Cooling air leaves a drone's main heat sink through a low duct, and twigs or other things 2.5 mm thick or more must not get in there from behind. The datum is the top of a metal strip across the outlet, midway between its two screw holes; the strip is 36.4 x 5 mm, and the holes, 31 mm apart, take M1.6 screws with 2.8 mm heads into the frame. The duct is 19.7 mm wide, centred on the datum, and a satellite receiver's board closes it above at 8.8 mm. The strip holds antenna plugs down and must stay clamped. The air is warm and dry, and the only load is a poke from outside. 200,000 are needed a year.

A comb does this with one simple moulding: a mesh would need a frame. Wires 0.3 mm thick with 2.1 mm openings would block about 23% of the duct above the foot, against 28% for the prongs, but so small a gain doesn't pay for a second piece. Nothing but a poke loads it, so PC-ABS will do.

The foot is a 1 mm plate with the strip's own outline and holes, so the same two screws clamp both. Eight prongs stand on it at 3.2 mm pitch. They are 1.3 mm wide and 1.8 mm deep at the foot and taper slightly for release, so the gaps are 1.9 mm below and 2.1 mm at the tips. The comb spans 23.7 mm and overlaps the duct on both sides, yet leaves over 2 mm to the screw heads.

The tips end at 7 mm. The 1.8 mm left under the receiver's board keeps the prongs from lifting it, and is still too low for a 2.5 mm twig.

The part in FreeCAD (millimetres):

```python
"""Fan screen."""

import FreeCAD as App
import Part
from FreeCAD import Vector

M16_CLEAR = 1.8
KEEPER_X = 15.5


def rect(x0, x1, y0, y1, z):
    return Part.makePolygon([
        Vector(x0, y0, z),
        Vector(x1, y0, z),
        Vector(x1, y1, z),
        Vector(x0, y1, z),
        Vector(x0, y0, z),
    ])


def drafted(x0, x1, y0, y1, root, tip, slope):
    """A prism that has its size at the root and narrows toward the tip."""
    inset = abs(tip - root) * slope
    return Part.makeLoft([
        rect(x0, x1, y0, y1, root),
        rect(x0 + inset, x1 - inset, y0 + inset, y1 - inset, tip),
    ], True, True)


def plate(wide, long, thick, radius):
    box = Part.makeBox(wide, long, thick, Vector(-wide / 2, -long / 2, 0))
    uprights = [e for e in box.Edges if e.BoundBox.ZLength > thick / 2]
    return box.makeFillet(radius, uprights)


KEEPER = (2 * KEEPER_X + 5.4, 5)

screen = plate(*KEEPER, 1, 1)

finger = drafted(-0.65, 0.65, 0.6, 2.4, 0.9, 7, 0.015)
fingers = [finger.translated(Vector((k - 3.5) * 3.2, 0, 0)) for k in range(8)]
screen = screen.multiFuse(fingers).removeSplitter()

holes = [Part.makeCylinder(M16_CLEAR / 2, 3, Vector(x, 0, -1)) for x in (-KEEPER_X, KEEPER_X)]
screen = screen.cut(holes)

result = screen
Part.show(result)
```
